The guard over a saw's blades is split along the plane of the blades; this is the left half, glued to the right one. The datum is its pivot, an M6 bolt through a splitter 2.5 mm thick that lies in the split plane.

The blade, 315 mm in diameter, has its centre 103 mm in front of the pivot and 182 mm below it. Cover its upper teeth from the side, to at least 15 mm below the blade's top. A small scoring blade shows above the table as far as 334 mm in front of the pivot; reach over it too.

A 30 mm suction hose plugs on from above, half of its spigot on each side. The guard must swing up past the splitter. Chips strike it from within. 300 a year.

A long shell covers both blades: 360 mm from nose to tail, ending 342 mm in front of the pivot. Above the blade's centre, its lower edge hangs about 20 mm below the top teeth. It runs on to a corner 33 mm in front of the pivot and 42 mm below it, and only then rises to the tail. An edge that rises sooner, and crosses the blade's rim 40 mm behind the centre, would leave the rear teeth bare from the side only 5 mm below the blade's top instead of the 15 mm asked; this one covers them to 16 mm. I ask the right half's designer for the same edge, or the teeth stay bare on that side.

With the blade sunk under the table, the pivot is only 22.5 mm above the table. The guard must first be swung up 30 degrees, or this corner strikes the table.

The corner can strike the work too. Set the teeth 20 mm above the work and swing the guard up 2 degrees: nose and corner then clear it, and the teeth stay covered to 15 mm. With the teeth only 10 mm above the work, the corner holds the guard up 11 degrees, and the front teeth stand bare from the side.

The half is 18 mm deep with a 15 mm pocket, which leaves a 3 mm side wall. ABS takes the blows of chips without splintering, and it glues well. At this number I print it. The shell's sides have 1.5 degrees of draft, so nearly the same shape could be moulded if sales grow.

Round the pivot only the side wall remains. Top and back are open there, so the splitter passes as the guard swings up. A 14 mm boss reaches to 1.3 mm from the split plane and guides the guard on the splitter.

Half a spigot, 30 mm outside and 25 mm inside, stands 110 mm in front of the pivot.

CAD program (OpenSCAD, mm):

```openscad
// Left guard.

$fn = 96;
eps = 0.01;

DRAFT = 1.5;
GUARD_PORT = -110;
GUARD_NOSE = -342;

function unit(v) = v / norm(v);

// The points of corner b, between its neighbours a and c, rounded to radius r.
function rounded(a, b, c, r) =
    let (
        u = unit(a - b),
        v = unit(c - b),
        half = acos(u * v) / 2,
        centre = b + unit(u + v) * r / sin(half),
        start = atan2(u.x, -u.y),
        steps = $fn / 4
    )
    [for (i = [0:steps])
        let (t = start + (180 - 2 * half) * i / steps)
        centre + r * [cos(t), sin(t)]];

function xy(p) = [p[0], p[1]];

// A convex, counterclockwise polygon; a third number rounds a corner.
module poly(points) {
    n = len(points);
    polygon([for (i = [0:n - 1])
        let (p = points[i])
        each len(p) > 2
            ? rounded(xy(points[(i + n - 1) % n]), xy(p), xy(points[(i + 1) % n]), p[2])
            : [p]]);
}

// A cast or moulded body or pocket that narrows from its convex outline.
module drafted(depth) {
    hull() {
        linear_extrude(eps) children();
        translate([0, 0, depth - eps])
            linear_extrude(eps)
                offset(delta = -depth * tan(DRAFT)) children();
    }
}

// The outside of one half of the guard; its nose reaches over the scorer.
module guard_form() {
    // port
    translate([GUARD_PORT, 48, 0])
        rotate([90, 0, 0])
            linear_extrude(28)
                intersection() {
                    circle(r = 15);
                    translate([-20, 0]) square([40, 20]);
                }

    // body
    drafted(18)
        poly([
            [18, -10, 12],
            [18, 18, 16],
            [-45, 28, 100],
            [GUARD_NOSE + 125, 28, 150],
            [GUARD_NOSE + 7, -25, 20],
            [GUARD_NOSE, -55, 5],
            [-33, -42, 10],  // the edge stays low to here, to cover the blade's rear teeth
        ]);
}

module pocket() {
    difference() {
        translate([0, 0, -eps]) {
            drafted(15 + eps)
                poly([
                    [30, -70],
                    [30, 25],
                    [GUARD_NOSE + 125, 25, 150],
                    [GUARD_NOSE + 10, -27, 20],
                    [GUARD_NOSE, -70],
                ]);
            // open to the back beside the wall's end
            drafted(15 + eps)
                poly([[30, -70], [30, 40], [-40, 40], [-40, -70]]);
        }
        // the end of the back wall, which thickens with the draft
        translate([0, 0, -2 * eps])
            hull()
                for (p = [[-35, 22], [-35, 60], [-75, 34]])
                    translate(p)
                        cylinder(h = 16, r1 = 0, r2 = 16 * tan(DRAFT));
    }
}

module boss() {
    translate([0, 0, 15 - 13.7])
        cylinder(h = 13.7 + eps, r1 = 14 / 2 - 13.7 * tan(DRAFT), r2 = 14 / 2);
}

module hole() {
    translate([0, 0, -eps])
        cylinder(h = 18 + 2 * eps, r1 = 6.7 / 2, r2 = 6.7 / 2 - 18 * tan(0.5));
}

module port() {
    translate([GUARD_PORT, 48 + eps, 0])
        rotate([90, 0, 0])
            cylinder(h = 28 + eps, d = 25);
}

module make_right_guard() {
    difference() {
        union() {
            difference() {
                guard_form();
                pocket();
            }
            boss();
        }
        hole();
        port();
    }
}

mirror([0, 0, 1]) make_right_guard();
```
